Face half of a toy robot's head, 200,000 a year, indoors. Datum: head centre on the joint plane; (across, up) in mm. The skin is an ellipsoid, half-width 51, radius 41.4.

- Rear half: tubes Ø7.4 reach 11.5 ahead at (±29, ±24.5); 2.3 mm screws enter to 16.9.
- Visor, 1.5 thick, half sunk: lobes R18.6 at (±20.8, 1.3), waist half-height 11.8; pegs Ø2.4 at (0, 9.9), (0, -7.3), (±35.6, 1.3), staked inside.
- Lamp board: front face 23 ahead, screws at (±4.5, 1.3), lamps at (±20.8, 1.3).
- Ears: Ø37.8 through the sides, flanges Ø42 from ±39.9 to ±41.2.
- Crown panel: 33 x 53, on top. Its dome's skirt, Ø26, stands 27.5 up; a 110 N press puts 55 N on this half. The receiver, 6 x 3.4, stands at its centre.
- Torso: hole Ø18.2, wall from -38.5 to -40.3, with 1.3 of squeezed foam below. Stops start 13.5 from the axis. Seven thin wires pass.

This half is a face outside and a frame inside. ABS, 1.8 mm thick, is moulded at this volume and drawn toward the face, so everything inside stands along that pull.

- Screw posts of 4.6 mm start 10.5 mm ahead, and their ends plug into the rear half's tubes. Short posts leave less plastic behind the face to sink.
- The visor's recess is 0.75 mm deep with 0.15 mm round the edge. Windows of 24 mm let the lamps' light through, and four flat seats back the pegs' heads.
- The dome's 55 N goes into a 1.2 mm shelf that widens toward the shell, with two gussets under it: 27.5 N each, still to be tested.
- Ribs keep the ears' flanges behind the shell, so the ears need no screws. The flanges meet the shell only 0.5 mm outside their listed place, so ribs 0.2 mm behind that place would leave each ear 0.7 mm of play in and out, enough to rattle. These ribs stand 0.5 mm further out, which leaves 0.2 mm and seats the ears about 0.4 mm further out than listed above. The rear half's designer is asked to move its ribs out by the same 0.5 mm, their outer faces to ±40.1; without that the ears can still tilt.
- Half of the neck is moulded on: an 18 mm tube with a 14.4 mm bore for the wires, a 26 mm flange under the foam, and two lugs that reach 17.5 mm out to meet the stops.
- A 0.9 mm lip along the seam lines up the halves.

CAD program (CadQuery, mm):

```python
"""Head front."""

import math
import cadquery as cq

WALL = 1.8
RIB = 1.3
DRAFT = 1
RIB_DRAFT = 0.6
RELIEF = 0.5
LIP = 0.9
PLAY = 0.2
PILOT_D = 1.8
PILOT_DEPTH = 9
POST_D = 5
SPIGOT = 1
SLIM_POST_D = 4.6  # behind the face, where the posts are cored down to the wall
STAKE_D = 2.4
HEAD_Z = 163.5
HEAD_HALF_WIDTH, HEAD_R = 51, 41.4
EAR_RING_X = 40.3
EAR_R = 18.9
EAR_FLANGE_X = 39.9
EYE_X = 20.8
EYE_Z = 1.3
LOBE_R = 18.6
WAIST = 11.8
EYE_WINDOW_R = 12
VISOR_SUNK = 0.7
VISOR_PEGS = ((0, EYE_Z + 8.6, 37), (0, EYE_Z - 8.6, 37.6), (35.6, EYE_Z, 24), (-35.6, EYE_Z, 24))  # x, z, depth of the seat
MOUTH = ((0, -20.8), (14, -20.8), (12.5, -26.8), (0, -29))
CROWN_HALF = (16.6, 26.5)
DOME_TOP = 46.5
SHELF_Z, SHELF_T, SHELF_HALF, SHELF_ROOT = 27.5, 1.2, 9, (23, 27)  # carries the dome and the receiver, and widens toward the shell to x, y
GUSSET_X, GUSSET_T, GUSSET = 6, 1.2, ((5, 26.5), (38, 11))  # two under each shelf, for a push of 110 N on the dome; y, z of the free edge
HEAD_SCREWS, HEAD_REACH = [(x, z) for x in (-29, 29) for z in (-24.5, 24.5)], 11.5  # the rear half's tubes reach so far into the front one
EYE_BOARD_Y = 23
EYE_SCREW_X = 4.5
RECEIVER = (6, 3.4, 19)  # with its lead spacer
NECK_R, NECK_FLANGE_R, NECK_FOAM, NECK_LUG = 9, 13, 2, (17.5, 6)  # lugs: reach, width
TORSO_TOP = 125


def spheroid(grow=0):
    """The head's form, grow outside its skin."""
    return (
        cq.Workplane("XZ")
        .ellipseArc(HEAD_HALF_WIDTH + grow, HEAD_R + grow, 180, 360, startAtCurrent=False)
        .close()
        .revolve(360, (0, 0, 0), (1, 0, 0))
    )


def stud(at, d, low, high, draft=0):
    """A round of diameter d at low; with draft it widens toward high."""
    base, way, length = cq.Vector(at[0], -low, at[1]), cq.Vector(0, -1, 0), high - low
    if not draft:
        return cq.Workplane(obj=cq.Solid.makeCylinder(d / 2, length, base, way))
    return cq.Workplane(obj=cq.Solid.makeCone(d / 2, d / 2 + length * math.tan(math.radians(draft)), length, base, way))


def symmetric(half):
    """Both sides of an outline that starts and ends on the middle line."""
    return [*half, *[(-u, v) for u, v in half[-2:0:-1]]]


def pilot(at, mouth):
    """A cored hole for a tapping screw, at its size 3 in from the mouth."""
    return stud(at, PILOT_D + 10 * math.tan(math.radians(RIB_DRAFT)), mouth - 2, mouth + PILOT_DEPTH, -RIB_DRAFT)


def post(at, d, low):
    """A screw post with its pilot hole."""
    return stud(at, d, low, 45, RIB_DRAFT).cut(pilot(at, low))


def rib(u0, u1, v0, v1, low=-2, high=45):
    """A rectangle in x and z, true at low, that widens toward high."""
    wider = 2 * (high - low) * math.tan(math.radians(RIB_DRAFT))
    return (
        cq.Workplane("ZX", origin=((u0 + u1) / 2, -high, (v0 + v1) / 2))
        .rect(v1 - v0 + wider, u1 - u0 + wider)
        .extrude(high - low, taper=RIB_DRAFT)
    )


NECK_TOP = TORSO_TOP + 0.05 - HEAD_Z  # the head's underside
NECK_FLANGE_TOP = TORSO_TOP - WALL - 0.65 * NECK_FOAM - HEAD_Z  # squeezes the foam ring by a third


def goggles(grow=0):
    """Two round lobes and the hollow arcs of the waist between them."""
    waist_r = (EYE_X ** 2 + WAIST ** 2 - LOBE_R ** 2) / (2 * (LOBE_R - WAIST))
    share = (LOBE_R + grow) / (LOBE_R + waist_r)
    x, z = EYE_X * (1 - share), (WAIST + waist_r) * share
    side, waist = EYE_X + LOBE_R + grow, WAIST + grow
    return (
        cq.Workplane("XZ", origin=(0, -10, 0))
        .moveTo(x, EYE_Z + z)
        .threePointArc((side, EYE_Z), (x, EYE_Z - z))
        .threePointArc((0, EYE_Z - waist), (-x, EYE_Z - z))
        .threePointArc((-side, EYE_Z), (-x, EYE_Z + z))
        .threePointArc((0, EYE_Z + waist), (x, EYE_Z + z))
        .close()
        .extrude(40)
    )


def crown_prism(grow=0):
    """The crown panel's outline, standing on Z with draft."""
    plans = []
    for z, more in ((SHELF_Z + 0.5, grow + 0.2), (DOME_TOP, grow - 0.15)):
        x, y = CROWN_HALF[0] + more, CROWN_HALF[1] + more
        plan = (
            cq.Sketch()
            .polygon([(x, 0), (x - 0.6, y), (0.6 - x, y), (-x, 0), (0.6 - x, -y), (x - 0.6, -y), (x, 0)])
            .vertices(">Y or <Y")
            .fillet(13 + more)
            .reset()
        )
        plans.append(plan.moved(cq.Location(cq.Vector(0, 0, z))))
    return cq.Workplane("XY").placeSketch(*plans).loft(ruled=True)


def head_side(floor=NECK_TOP, low=0):
    """One side of the parting, above the head's flat underside."""
    return (
        cq.Workplane("XZ", origin=(0, -low, (floor + 60) / 2))
        .rect(120, 60 - floor)
        .extrude(50 - low, taper=RIB_DRAFT)
    )


def head_skin():
    """Half of the head as a solid, with the raised rings round the ears and the neck's tube, flange and stop lugs."""
    ring_r = HEAD_R * math.sqrt(1 - (EAR_RING_X / HEAD_HALF_WIDTH) ** 2)
    length = 60 - (EAR_RING_X - 5)
    skin = spheroid()
    for s in (-1, 1):
        cone = cq.Solid.makeCone(ring_r - 5, ring_r - 5 + length, length, cq.Vector(s * (EAR_RING_X - 5), 0, 0), cq.Vector(s, 0, 0))
        skin = skin.union(spheroid(RELIEF).intersect(cq.Workplane(obj=cone)))
    skin = skin.intersect(head_side())

    neck = cq.Workplane("XY", origin=(0, 0, NECK_FLANGE_TOP - 0.5)).circle(NECK_R).extrude(6).intersect(head_side(-60))
    flange = (
        cq.Workplane("XZ", origin=(0, 0, NECK_FLANGE_TOP - WALL / 2))
        .rect(40, WALL)
        .extrude(15, taper=RIB_DRAFT)
    )
    plan = (
        cq.Workplane("XY", origin=(0, 0, -50))
        .circle(NECK_FLANGE_R)
        .extrude(20)
        .union(cq.Workplane("XY", origin=(0, 0, -50)).rect(2 * NECK_LUG[0], NECK_LUG[1]).extrude(20))
    )
    return skin.union(neck).union(plan.intersect(flange))


def head_half(inside):
    """The shell with its seats for ears and crown, and the shelf under the dome on its gussets."""
    stop_x = EAR_FLANGE_X + 0.2
    ear_stops = [rib(stop_x - RIB, stop_x, -13, 13, low=9), rib(-stop_x, RIB - stop_x, -13, 13, low=9)]  # seat the flanges near the shell, 0.4 outside EAR_FLANGE_X
    plan = symmetric([(x, -y) for x, y in ((0, 0.05), (SHELF_HALF, 0.05), (SHELF_HALF + 0.2, GUSSET[0][0]), SHELF_ROOT, (SHELF_ROOT[0], 40), (0, 40))])
    shelf = (
        cq.Workplane("XY")
        .polyline(plan)
        .close()
        .extrude(HEAD_R)
        .intersect(rib(-25, 25, SHELF_Z - 0.15 - SHELF_T, SHELF_Z - 0.15, low=0))
    )
    slope = (
        cq.Workplane("YZ")
        .polyline([(-y, z) for y, z in (*GUSSET, (GUSSET[1][0], GUSSET[0][1]))])
        .close()
        .extrude(10, both=True)
    )
    gussets = [
        rib(x - GUSSET_T / 2, x + GUSSET_T / 2, GUSSET[1][1], SHELF_Z, low=GUSSET[0][0] - 1).intersect(slope)
        for x in (-GUSSET_X, GUSSET_X)
    ]
    room = spheroid(-WALL).intersect(head_side(NECK_TOP + WALL, -1))
    for body in (*ear_stops, shelf, *gussets, *inside):
        room = room.cut(body)

    lip = (
        spheroid(-LIP - 0.05)
        .intersect(cq.Workplane("XZ", origin=(0, LIP, 0)).rect(160, 160).extrude(LIP + 0.2))
        .intersect(head_side(NECK_TOP + WALL + 1, -2))
    )
    half = head_skin().union(lip).cut(room)

    for s in (-1, 1):
        ear_bore = cq.Solid.makeCylinder(EAR_R + PLAY / 2, 59 - EAR_FLANGE_X, cq.Vector(s * (EAR_FLANGE_X + 1), 0, 0), cq.Vector(s, 0, 0))
        half = half.cut(cq.Workplane(obj=ear_bore))
    neck_bore = cq.Workplane("XY", origin=(0, 0, NECK_FLANGE_TOP - 5)).circle(NECK_R - WALL).extrude(20)
    receiver = (
        cq.Workplane("XZ", origin=(0, 1, SHELF_Z))
        .rect(RECEIVER[0] + PLAY, 6)
        .extrude(1 + (RECEIVER[1] + PLAY) / 2)
    )
    return half.cut(crown_prism(0.15)).cut(neck_bore).cut(receiver)


def make_head_front():
    board_posts = [post((s * EYE_SCREW_X, EYE_Z), POST_D, EYE_BOARD_Y) for s in (-1, 1)]
    peg_seats = [stud((x, z), POST_D, seat, 45, DRAFT) for x, z, seat in VISOR_PEGS]
    screw_posts = [post(at, SLIM_POST_D, HEAD_REACH - SPIGOT) for at in HEAD_SCREWS]
    front = head_half([*screw_posts, *board_posts, *peg_seats])

    front = front.cut(goggles(0.15).cut(spheroid(-VISOR_SUNK - 0.05)))

    outline = symmetric(MOUTH)[:0:-1]
    mouth = cq.Sketch().polygon([*outline, outline[0]]).vertices().fillet(0.8).reset()
    front = front.cut(cq.Workplane("XZ", origin=(0, -10, 0)).placeSketch(mouth).extrude(40).cut(spheroid(-RELIEF)))

    for s in (-1, 1):
        front = front.cut(stud((s * EYE_X, EYE_Z), 2 * EYE_WINDOW_R, 24.5, 50))
    for x, z, seat in VISOR_PEGS:
        front = front.cut(stud((x, z), STAKE_D + PLAY, seat - 1, 50))
    return front


result = make_head_front()
```
